- Rear half of the carriage that rolls a vacuum gate under its port, then buckles to press it shut.
- Datum: hinge pin axis (lengths) and case mid-plane (heights).
- Case room: 59.5 x 20.4 mm.
- Carriage links: 4 mm thick, 6.8 mm wide, inner faces 21 mm apart. Their hinge pin lies at -6.3 mm; loaded, they rise forwards at 34°.
- Drive link: 4 mm thick, 10 mm wide, on the mid-plane, pinned 8 mm behind. It swings 66°, pushing with 870 N and 314 N sideways.
- Two wheels, 20 x 4.8 mm, with their pins' heads sunk 1.7 mm, and two side rollers, 15 x 3.8 mm.
- Pins: 17-4PH, 3.96 mm. All but the hinge pin grip 9.2 mm under heads 6 mm wide and 1.2 mm high; E-rings 7 mm wide hold their far ends, which stand out 1.8 mm.
- Open gate: lies on the block at +4.6 mm, over the drive pin.
- A spring leg passes 2.7 mm off centre.
- Dry vacuum, 200 °C, 80,000 cycles.
- 600 a year.

Forces arrive here at different heights, and the block must not tip or twist. It is milled from one piece of Nitronic 60, so its pin holes keep their places.

The steel is chosen for the dry holes. The links press the hinge pin into the two lugs with 870 / cos 34° = 1,049 N, or 1,049 / (2 x 5.9 x 3.96) = 22 MPa, and bare 304L galls on 17-4PH from about 14 MPa. Its holes could tear and seize well before 80,000 cycles. Nitronic 60 stands over 300 MPa against these pins. It costs more than 304L, and mills more slowly.

The links' line, rising at 34° from the hinge pin, crosses the mid-plane 6.3 / tan 34° = 9.3 mm ahead. The wheel axles are put there, at 9.5 mm, so the drive link's push hardly pitches the block. The side rollers stand level with the drive link's pin, so the 314 N doesn't slew it.

The drive link enters a slot 4.2 mm high, wide enough for its swing. Its pin's head is sunk 1.4 mm, as the open gate lies on the top face.

Two lugs carry the hinge pin, with 9 mm between them for the spring's leg. The wheel arms end at -4 mm, so the hinge pin slides in beneath them from the side. Behind the wheels the block widens to 52.6 mm, to carry the rollers' pins.

CAD program (build123d, mm):

```python
"""Aft block, of Nitronic 60, as its pins run dry. Its wheels stand where the line of the carriage links crosses the drive link's plane, so that it doesn't pitch."""

from build123d import *

EDGE = 0.4
SEAT_H = 0.5
ROOM_W = 59.5
ROOM_H = 20.4
PLAY = 0.04
PIN_D = 4
THIN, THICK, SIDE_PLAY = 2.5, 4, 0.1  # sheet for the links
FORK = THICK + 2 * SIDE_PLAY
STACK = FORK + 2 * THIN
GATE_T = 3.5
GATE_GAP = 0.05
LIFT = 1.55
HINGE_DROP = 3.5
BOSS_OUT = 10.4
WHEEL_D = 20
WHEEL_CBORE = (6.5, 1.7)
SIDE_ROLLER_D, SIDE_ROLLER_W, TRACK_PLAY, EAR_OUT, EAR_SLOPE = 15, 3.8, 0.15, 26.3, (1, 5)
SIDE_ROLLER_Y = (ROOM_W - SIDE_ROLLER_D) / 2 - TRACK_PLAY
BEAR = PLAY / 2  # the seating thrust presses each pin to one side of its hole, so the holes that carry it lie so much further out
ARM_IN, ARM_OUT, CORNER_R = 18.4, 24.4, 3.2
TOGGLE_W = 6.8
TOGGLE_Z = -6.3
AFT_NOSE, AFT_AXLE, AFT_BAR, AFT_PIN, AFT_TAIL = 17.5, 9.5, 6.8, 8, 15  # from the aft hinge pin
AFT_GAP, AFT_ARM_Z, ARM_TAPER, ARM_ROOT = 9, -4, 6, 16.6
CLEVIS_D, CLEVIS_DEPTH, CLEVIS_SINK = 36, 12.5, 1.4
AXLE_Z = (WHEEL_D - ROOM_H) / 2
HINGE_Z = ROOM_H / 2 - SEAT_H - GATE_GAP - GATE_T - HINGE_DROP
AFT_TOP, AFT_BOTTOM = HINGE_Z - LIFT + HINGE_DROP, TOGGLE_Z - TOGGLE_W / 2
AFT_HEAD_Z, SIDE_ROLLER_Z = AFT_TOP - CLEVIS_SINK, AFT_ARM_Z - SIDE_PLAY - SIDE_ROLLER_W
TOP = (Align.CENTER, Align.CENTER, Align.MAX)
CUT = Mode.SUBTRACT


def aft_outline():
    half = [(AFT_TAIL, EAR_OUT), (EAR_SLOPE[1], EAR_OUT), (EAR_SLOPE[0], ARM_OUT), (-AFT_NOSE, ARM_OUT), (-AFT_NOSE, ARM_IN),
            (-ARM_TAPER, ARM_IN), (AFT_BAR, ARM_ROOT), (AFT_BAR, BOSS_OUT), (-TOGGLE_W / 2, BOSS_OUT)]
    with BuildSketch() as s:
        Polygon(*half, *[(x, -y) for x, y in half[::-1]], align=None)
        fillet(s.vertices().filter_by_position(Axis.X, AFT_BAR - EDGE, AFT_BAR + EDGE), CORNER_R)  # rooms for the carriage links
        fillet(s.vertices().filter_by_position(Axis.X, EAR_SLOPE[0] - EDGE, EAR_SLOPE[0] + EDGE), CORNER_R)
        with Locations((-TOGGLE_W, 0)):
            RectangleRounded(3 * TOGGLE_W, AFT_GAP, CORNER_R, mode=CUT)  # and for the spring's leg
    return s.sketch


with BuildPart() as p:
    with BuildSketch(Plane.XY.offset(AFT_BOTTOM)):
        add(aft_outline())
    extrude(amount=AFT_TOP - AFT_BOTTOM)
    with Locations((AFT_BAR - AFT_NOSE, 0, AFT_ARM_Z)), GridLocations(0, 2 * ARM_OUT, 1, 2):
        Box(2 * AFT_NOSE, 2 * (ARM_OUT - BOSS_OUT - CORNER_R), ROOM_H, align=TOP, mode=CUT)  # the hinge pin passes under the arms
    with Locations((0, 0, AFT_HEAD_Z - STACK)):
        Box(2 * AFT_NOSE, AFT_GAP, ROOM_H, align=TOP, mode=CUT)  # channel for an E-ring
    with Locations((AFT_TAIL - CLEVIS_DEPTH + CLEVIS_D / 2, 0)):
        Cylinder(CLEVIS_D / 2, FORK, mode=CUT)  # clevis for the drive link
    with Locations((AFT_PIN + BEAR, 0, AFT_TOP)):
        CounterBoreHole(PIN_D / 2, WHEEL_CBORE[0] / 2, CLEVIS_SINK)
    with Locations((AFT_PIN, 0, AFT_TOP)), GridLocations(0, 2 * SIDE_ROLLER_Y, 1, 2):
        CounterBoreHole(PIN_D / 2, WHEEL_CBORE[0] / 2, AFT_TOP - SIDE_ROLLER_Z - STACK)
        with Locations((0, 0, AFT_ARM_Z - AFT_TOP)):
            Cylinder(SIDE_ROLLER_D / 2 + 1, ROOM_H, align=TOP, mode=CUT)  # rooms for the side rollers
    with Locations(Plane.XZ), Locations((-BEAR, TOGGLE_Z), (-AFT_AXLE, AXLE_Z - PLAY)):
        Hole(PIN_D / 2)

result = p.part
```
